The idler wheel of a rubber track sits in a sliding fork, so that the track can be tensioned. The fork is two of these cheeks and a cross plate. All sizes run from the wheel's axle.

- Axle: an M16 bolt, tightened to 120 N·m once the track is set, which clamps the cheek.
- Cross plate: its near face is 119 mm away, towards the machine's middle.
- The wheel's spacer, 25 mm in diameter with a 0.5 mm chamfer, ends 4 mm from the wall on which the cheek slides; at the outer wall a shim takes up 2 mm more.
- The guiding beam's top is 34 mm above.
- While tensioning, each cheek takes 900 N lengthwise and 47 N·m of bending at the cross plate.
- Mud, grit and water.
- Eight per machine, 3,200 a year.

The gap between spacer and wall sets the thickness at 4 mm, which suits laser-cut S235 sheet. The cheek is a flat strip, welded on edge to the cross plate in a jig.

Its height is 58 mm, 29 each side of the axle, which leaves 5 mm under the beam's top. Bending at the cross plate is then 47,000 / (4 × 58² / 6) = 21 MPa.

The clamp is the harder load. 120 N·m puts roughly 120 / (0.2 × 0.016) = 37.5 kN on the bolt. Between the spacer's chamfer and the 17.5 mm hole lie 212 mm², so the pressure is 177 MPa, below the steel's 235 MPa yield. A larger hole would take away bearing area.

Beyond the axle the nose runs on for 18 mm with rounded corners and leaves 9 mm of steel ahead of the hole. The cheek is powder-coated with the fork; clamped faces are masked.

The model, in CadQuery:

```python
"""Fork cheek. Two cheeks and a plate make the fork that slides inside the beam. The axle is at the origin."""

import cadquery as cq

PLATE = 4
AXLE_HOLE = 17.5
FORK_H, FORK_L, FORK_NOSE, FORK_T = 58, 123, 18, 8  # height; from the axle to the middle of the cross plate, and to the nose's end; the cross plate's thickness

back = FORK_T / 2 - FORK_L
result = (
    cq.Workplane("XY", origin=(back, 0, 0))
    .box(FORK_NOSE - back, FORK_H, PLATE, centered=(False, True, True))
    .edges("|Z and >X")
    .fillet(FORK_NOSE)
    .faces(">Z")
    .workplane(origin=(0, 0, 0))
    .hole(AXLE_HOLE)
)
```
